A crank in a robot's shoulder has a tail that needs weight, to offset the load on its axis. Sizes are from that axis, with the tail level.

- Moment about the axis: at least 2.5 kN m.
- Seat: the tail's flat top, at axis height, 180 wide, ending 925 behind the axis. A groove for the rod, 108 wide, splits it as far as 822 behind. It has M16 threads 638, 713 and 788 behind, 72 to each side, and Ø12 dowels 890 behind, 60 to each side.
- A rod pivots 520 behind the axis and leans back over the tail, up to 65° from upright. It is 96 wide, and its back edge lies up to 98 behind its centre line.
- With the tail 30° down, the machine's frame comes to 712 behind and 250 below, measured along the tail and square to it. Within 255 of the middle plane its round neck stands further back: to 758 behind at 192 below, and to 814 behind at 250 below. The lid of the connector box, with its screws, then lies under the weight, 717 plumb below the axis.
- On one side, 228 to 352 from the middle plane, runs a gas spring. With the tail overhead it comes down to 131 above the tail's top at 712 behind, and from there rises at 42° toward the tail's end.
- Stay within 335 of the middle plane.
- The tail also swings overhead, so the weight hangs from its seat.
- It is lifted on by crane.
- Our foundry pours no wall over 60 mm.
- 500 a year.

The moment asks for about 300 kg round the tail's end. Solid iron would be the simplest, but it would be far thicker than 60 mm. So the weight is a sand-cast iron shell, with outer walls of about 36 mm and inner ones of 22, round one large core. The core's two mouths in the underside later let in steel shot and grout. Shell and filling come to about 313 kg, centred near 0.9 m: 313 × 9.81 × 0.9 = 2.8 kN m.

The casting sits astride the tail. A groove 104 wide lets the rod lie back into it, and is laid 4° beyond the rod's swing. The rails beside the groove are 44 thick and take six M16 screws from above, with 76 mm under their heads. Loose Ø13 holes find the dowels as the weight comes down. The front face leans back and the underside slopes, so that both clear the frame when the tail dips.

Two M20 threads over the centre of gravity take eye bolts. The cast top slopes 5° there, so on it the bolts' collars would bear on one edge only and a slanting sling would bend the shanks. So a flat, 46 wide and 140 above the axis, is milled across both rails in one setting, about 4 mm into the cast top at the threads. A round flat of 45 for each bolt would leave feather edges at the groove, whose side is only 22 from the thread's middle. The threads are 34 mm deep.

CAD program (build123d, mm):

```python
"""Counterweight."""

import math
from functools import cache
from typing import NamedTuple
from build123d import *

CRANK = 520
ELBOW_SWING = 65
UP = Rot(0, 0, 0)
DOWN = Rot(180, 0, 0)
NEAR = Rot(90, 0, 0)
STOCK = 3  # on cast faces that are machined
PITCH = {3: 0.5, 4: 0.7, 5: 0.8, 6: 1, 8: 1.25, 10: 1.5, 12: 1.75, 16: 2, 20: 2.5, 24: 3}
CLEAR = {3: 3.4, 4: 4.5, 5: 5.5, 6: 6.6, 8: 9, 10: 11, 12: 13.5, 16: 17.5, 20: 22, 24: 30}
SINK = {4: 8, 5: 10, 6: 11, 8: 15, 10: 18, 12: 20, 16: 26, 20: 33}


def polar(r, angle):
    return r * math.cos(math.radians(angle)), r * math.sin(math.radians(angle))


def lifted(places, height):
    return [place * Pos(0, 0, height) for place in places]


def corners(*points):
    """The circles that round a polygon's corners (x, y, radius), taken anticlockwise."""
    circles = []
    for k, (x, y, r) in enumerate(points):
        here = Vector(x, y)
        back, on = ((Vector(*points[i % len(points)][:2]) - here).normalized() for i in (k - 1, k + 1))
        centre = here + (back + on).normalized() * r / math.sin(math.acos(back.dot(on)) / 2)
        circles.append((centre.X, centre.Y, math.copysign(r, on.cross(back).Z)))
    return circles


def oblong(x0, x1, y0, y1, r):
    return corners((x0, y0, r), (x1, y0, r), (x1, y1, r), (x0, y1, r))


def outline(circles, inset=0):
    """A band drawn tight round circles (x, y, r), anticlockwise; a negative radius is a hollow."""
    circles = [(Vector(x, y), r - inset) for x, y, r in circles]
    normals = [math.degrees(math.atan2((b - a).Y, (b - a).X) - math.acos((p - q) / (b - a).length)) for (a, p), (b, q) in zip(circles, circles[1:] + circles[:1])]
    edges = []
    for k, (centre, r) in enumerate(circles):
        come, go = normals[k - 1], normals[k]
        sweep = (go - come) % 360 if r > 0 else -((come - go) % 360)
        ahead, s = circles[(k + 1) % len(circles)]
        edges.append(Edge.make_three_point_arc(*(centre + Vector(*polar(r, come + sweep * f)) for f in (0, 0.5, 1))))
        edges.append(Edge.make_line(centre + Vector(*polar(r, go)), ahead + Vector(*polar(s, go))))
    return Wire(edges)


def slab(circles, layers, at=UP, edge=0):
    """A body lofted through layers (height, inset), or (height, inset, another outline); edge rounds its two ends."""
    solid = Solid.make_loft([Pos(0, 0, h) * outline(other[0] if other else circles, inset) for h, inset, *other in layers], ruled=True)
    for end, r in zip((0, -1), edge if isinstance(edge, tuple) else (edge, edge)):
        if r:
            solid = solid.fillet(r, solid.faces().sort_by(Axis.Z)[end].edges())
    return at * solid


def prism(circles, low, high, at=UP):
    return at * Solid.extrude(Pos(0, 0, low) * Face(outline(circles)), (0, 0, high - low))


def spun(profile, at=UP):
    """A profile (radius, height) revolved about z."""
    return at * Solid.revolve(Face(Wire.make_polygon([(r, 0, z) for r, z in profile])), 360, Axis.Z)


def peg(profile, at=UP):
    """The same, closed along the axis."""
    return spun([(0, profile[0][1]), *profile, (0, profile[-1][1])], at)


class Flat(NamedTuple):
    """A face or pocket floor milled inside an outline."""
    at: Location
    circles: list
    above: float = 12

    def solid(self):
        return prism(self.circles, 0, self.above, self.at)


class Holes(NamedTuple):
    """Like holes; z points out of each mouth. A thread is drawn at its major diameter, depth long."""
    places: list
    d: float
    depth: float
    pitch: float = 0
    through: bool = False
    sink: tuple = ()
    ream: bool = False
    above: float = 1
    countersink: float = 0

    def drilled(self):
        return self.depth + (1 if self.through else 3 * self.pitch + self.ream)

    def solid(self):
        core = (self.d - self.pitch) / 2
        points = [(self.sink[0] / 2, self.above), (self.sink[0] / 2, -self.sink[1]), (self.d / 2, -self.sink[1])] if self.sink else [(self.d / 2, self.above)]
        if self.countersink:
            points = [(self.countersink / 2 + self.above, self.above), (self.d / 2, (self.d - self.countersink) / 2)]
        if self.through:
            return peg([*points, (self.d / 2, -self.drilled())])
        points += [(self.d / 2, -self.depth), (core, -self.depth)] * bool(self.pitch)
        return spun([(0, self.above), *points, (core, -self.drilled()), (0, -self.drilled() - 0.6 * core * (self.d < 40))])

    def seats(self):
        """Where the heads of its screws bear."""
        return lifted(self.places, -self.sink[1] if self.sink else 0)

    def threads(self):
        return [{"male": False, "d": self.d, "pitch": self.pitch, "from": list(a.position), "to": list(b.position)} for a, b in zip(self.places, lifted(self.places, -self.depth))]


def tapped(places, size, depth, **more):
    return Holes(places, size, depth, more.pop("pitch", 0) or PITCH[size], **more)


def clearance(places, size, depth, sink=0, **more):
    return Holes(places, CLEAR[size], depth, through=True, sink=(SINK[size], sink) if sink else (), **more)


def machine(*cuts):
    """Takes faces, seats and holes out of the part that is being built."""
    for cut in cuts:
        if not isinstance(cut, Holes):
            add(cut.solid(), mode=Mode.SUBTRACT)
    holes = [place * tool for cut in cuts if isinstance(cut, Holes) for tool in [cut.solid()] for place in cut.places]
    if holes:
        add(holes, mode=Mode.SUBTRACT)


FORK_HALF = 54
FORK_FACE = 90
WEIGHT_SEAT, TAIL_END = UP, -925  # the counterweight sits astride the crank's tail, on its level top
WEIGHT_SCREWS = [Pos(-638 - 75 * k, side * (FORK_HALF + FORK_FACE) / 2) for k in range(3) for side in (-1, 1)]
WEIGHT_DOWELS = [Pos(-890, side * 60) for side in (-1, 1)]
ROD_WAY = Pos(-CRANK, 0, 0) * Rot(0, -ELBOW_SWING - 4, 0) * Pos(-108, 0, 0)  # the floor of the groove in which the rod lies at the end of its swing


def rod_groove(half):
    return prism(oblong(0, 220, -10, 700, 8), -half, half, ROD_WAY * NEAR)


WEIGHT_HALF, WEIGHT_WING = 320, 267
WEIGHT_MIDDLE = corners((-1075, 146, 40), (-1075, -130, 150), (-945, -262, 90), (-770, -262, 6), (-578, 74, 6), (-880, 152, 300))
WEIGHT_NOSE = corners((-1072, 138, 40), (-1072, -130, 150), (-944, -260, 90), (-772, -260, 6), (-582, 71, 6), (-880, 143, 300))
WEIGHT_EDGE = corners((-1020, 108, 25), (-1020, -120, 130), (-960, -252, 35), (-885, -252, 6), (-712, 56, 6), (-880, 88, 300))
WEIGHT_SIDE = corners((-1006, 94, 20), (-1006, -115, 125), (-952, -246, 30), (-895, -248, 6), (-735, 34, 6), (-880, 68, 300))
WEIGHT_UNDERSIDE = Pos(-608, 0, -25) * Rot(0, -27, 0)
WEIGHT_TOP, WEIGHT_GRIP = 146, 76
WEIGHT_WALL, WEIGHT_INNER_WALL, WEIGHT_RAIL, SADDLE_HALF, SADDLE_BACK = 36, 22, 96, 118, TAIL_END - 32
WEIGHT_ROOM = ([(-1036, 104), (-1036, -120), (-889, -267), (-816, -267), (-636, 48), (-860, 104)],  # in the middle, and at each end
               [(-986, 62), (-986, -140), (-926, -200), (-888, -200), (-756, 31), (-880, 62)])
WEIGHT_MOUTHS = [WEIGHT_UNDERSIDE * Pos(-280, side * 195) for side in (-1, 1)]
WEIGHT_SIDE_THREADS = tapped([Pos(-803, side * 287, -116.5) * Rot(0, 0, side * 31) * Rot(0, 115, 0) for side in (-1, 1)], 16, 26, above=2)
WEIGHT_HOLES = clearance(lifted(WEIGHT_SCREWS, WEIGHT_TOP), 16, WEIGHT_TOP, sink=WEIGHT_TOP - WEIGHT_GRIP)
LIFTING_FLAT = Flat(Pos(0, 0, 140), oblong(-923, -877, -97, 97, 12))  # milled across both rails, to seat the eye bolts' collars
LIFTING_THREADS = tapped([LIFTING_FLAT.at * Pos(-900, side * 74) for side in (-1, 1)], 20, 34)  # for two eye bolts, over the centre of gravity
WEIGHT_CUTS = [Flat(WEIGHT_SEAT * DOWN, oblong(TAIL_END - 12, -590, -98, 98, 12), 8), WEIGHT_HOLES, Holes([at * DOWN for at in WEIGHT_DOWELS], 13, 14), LIFTING_FLAT, LIFTING_THREADS, WEIGHT_SIDE_THREADS]


@cache
def counterweight_pattern():
    half = [(WEIGHT_HALF, WEIGHT_SIDE), (WEIGHT_HALF - 24, WEIGHT_EDGE), (100, WEIGHT_NOSE)]
    with BuildPart() as weight:
        add(slab(WEIGHT_MIDDLE, [*[(-y, 0, rows) for y, rows in half], (0, 0), *[(y, 0, rows) for y, rows in half[::-1]]], NEAR))
    return weight.part


def under_weight(wall=0):
    """What lies below the sloping underside, or within a wall of it."""
    points = [(WEIGHT_UNDERSIDE * Pos(x, 0, z)).position for x, z in ((-560, wall - STOCK), (-560, -70), (-200, -210), (90, -120), (90, wall - STOCK))]
    half = WEIGHT_HALF if wall else WEIGHT_WING
    return slab(corners(*[(p.X, p.Z, 10) for p in points]), [(-half, 5.5), (0, 0), (half, 5.5)], NEAR)


def make_ballast(shrink=0.3, proud=0):
    """The grout shrinks a little as it sets; without that, and standing proud of the mouths, this is the core."""
    middle, end = (corners(*[(x, z, 12) for x, z in points]) for points in WEIGHT_ROOM)
    inner, half = WEIGHT_INNER_WALL + shrink, WEIGHT_HALF - WEIGHT_WALL - shrink
    with BuildPart() as ballast:
        add(slab(middle, [(-half, shrink, end), (-100, shrink), (100, shrink), (half, shrink, end)], NEAR))
        add([under_weight(inner), prism(oblong(SADDLE_BACK - inner, -500, -320, 4 + inner, 30), -SADDLE_HALF - inner, SADDLE_HALF + inner, NEAR),
             prism(oblong(-inner, 220, -10, 700, 8), -WEIGHT_RAIL - shrink, WEIGHT_RAIL + shrink, ROD_WAY * NEAR)], mode=Mode.SUBTRACT)
        add([peg([(16 + shrink, -44 - shrink), (20 + shrink, 0)], at) for at in WEIGHT_SIDE_THREADS.places], mode=Mode.SUBTRACT)
        add([slab(oblong(-80, 80, -45, 45, 30), [(-proud, shrink), (inner + 10, shrink)], at) for at in WEIGHT_MOUTHS])
    return ballast.part


def counterweight_cores():
    with BuildPart() as core:
        add([under_weight(), prism(oblong(SADDLE_BACK, -560, -240, 4, 12), -SADDLE_HALF, SADDLE_HALF, NEAR)])
        add(prism(oblong(TAIL_END + 2, -540, -88, 88, 12), -STOCK, 10), mode=Mode.SUBTRACT)
        add([rod_groove(FORK_HALF - 2), peg([(110, -60), (110, 60)], Pos(-CRANK, 0, 0) * NEAR), make_ballast(0, 14)])
    return [core.part]


with BuildPart() as weight:
    add(counterweight_pattern())
    add(counterweight_cores(), mode=Mode.SUBTRACT)
    machine(*WEIGHT_CUTS)

result = weight.part
```
